All circuit boards of a rover sit on one removable part in a plywood box, 204 × 222 mm inside, round a 90 × 70 mm battery that rises through a 98 × 78 mm opening in the floor. From the box's middle, in mm: M4 fixings go down through the part and the floor into nuts beneath at (±40, ±57); the battery's strap is held at (±58, 0) by M3 screws; and M2.5 board screws lie at x 0 and ±86 with y −104 and −60 (power board), x −32 and 26 with y 54.5 and 103.5 (computer), ±21 and ±17.5 about each of (±75, ±33) (three drivers, one controller), and at (−95, 64) and (−81, 100) (converter). The boards need air beneath them, the rover shakes, and four sets are built a year.

Thirty small screws need lasting threads, and plywood would not keep them. A metal sheet with clinched standoffs does.

I use 1.52 mm 5052 sheet, thick enough for the standoffs to clinch and about 145 g in all. It stays flat, so one laser cut makes it: 28 holes of 4.2 mm for the boards' standoffs, two more for the strap's, and four of 4.5 mm for the M4 fixings.

At 200 × 218 mm it has 2 mm of room on every side, and its corners are rounded to 5 mm. The battery's opening repeats the floor's, 98 × 78 mm, so the battery passes with 4 mm all round. Between the closest holes, a fixing and a computer screw, 4 mm of metal is left. The outermost standoffs have only 1.9 mm to the tray's edge. Their middles lie 4 mm from it, and others 5 to 5.5 mm from an edge, where makers ask for about 6. A wider tray can't cure this: with 6 mm at the outermost it would touch the box's walls. Left free, the sheet would bulge at these edges and the standoffs would hold less firmly. So I have steel blocks clamped against them, the opening's too, while the standoffs are pressed in: the metal then flows into the standoffs' grooves and not outward.

CAD program (OpenSCAD, mm):

```openscad
// Board tray.

$fn = 96;

CLEAR_4 = 4.5;
CLINCH_HOLE_3 = 4.2;
PEDESTAL_SCREWS = [40, 57];
WELL = [98, 78];
TRAY = [200, 218];
TRAY_T = 1.52;
STRAP_SCREW = 58;
MODULE_SCREWS = [for (x = [-21, 21], y = [-17.5, 17.5]) [x, y]];

// each: places, holes
BOARDS = [
    // Power board
    [[[0, -82]], [for (x = [-86, 0, 86], y = [-22, 22]) [x, y]]],
    // Computer: Raspberry Pi, 58 x 49
    [[[7, 79]], [for (x = [-39, 19], y = [-24.5, 24.5]) [x, y]]],
    // Motor driver: three drivers
    [[[-75, 33], [75, 33], [75, -33]], MODULE_SCREWS],
    // Converter
    [[[-88, 82]], [[-7, -18], [7, 18]]],
    // Controller
    [[[-75, -33]], MODULE_SCREWS],
];

function corners(x, y) = [[x, y], [-x, y], [-x, -y], [x, -y]];

BOARD_SCREWS = [for (board = BOARDS, place = board[0], hole = board[1]) place + hole];
STRAP_SCREWS = [[-STRAP_SCREW, 0], [STRAP_SCREW, 0]];

module rounded_rectangle(size, r) {
    offset(r = r)
        square([size[0] - 2 * r, size[1] - 2 * r], center = true);
}

module holes(places, d) {
    for (p = places)
        translate(p)
            circle(d = d);
}

linear_extrude(height = TRAY_T)
    difference() {
        rounded_rectangle(TRAY, 5);
        rounded_rectangle(WELL, 4);
        holes(corners(PEDESTAL_SCREWS[0], PEDESTAL_SCREWS[1]), CLEAR_4);
        // steel blocks back edges nearer than 6 while the standoffs are pressed in
        holes(concat(BOARD_SCREWS, STRAP_SCREWS), CLINCH_HOLE_3);
    }
```
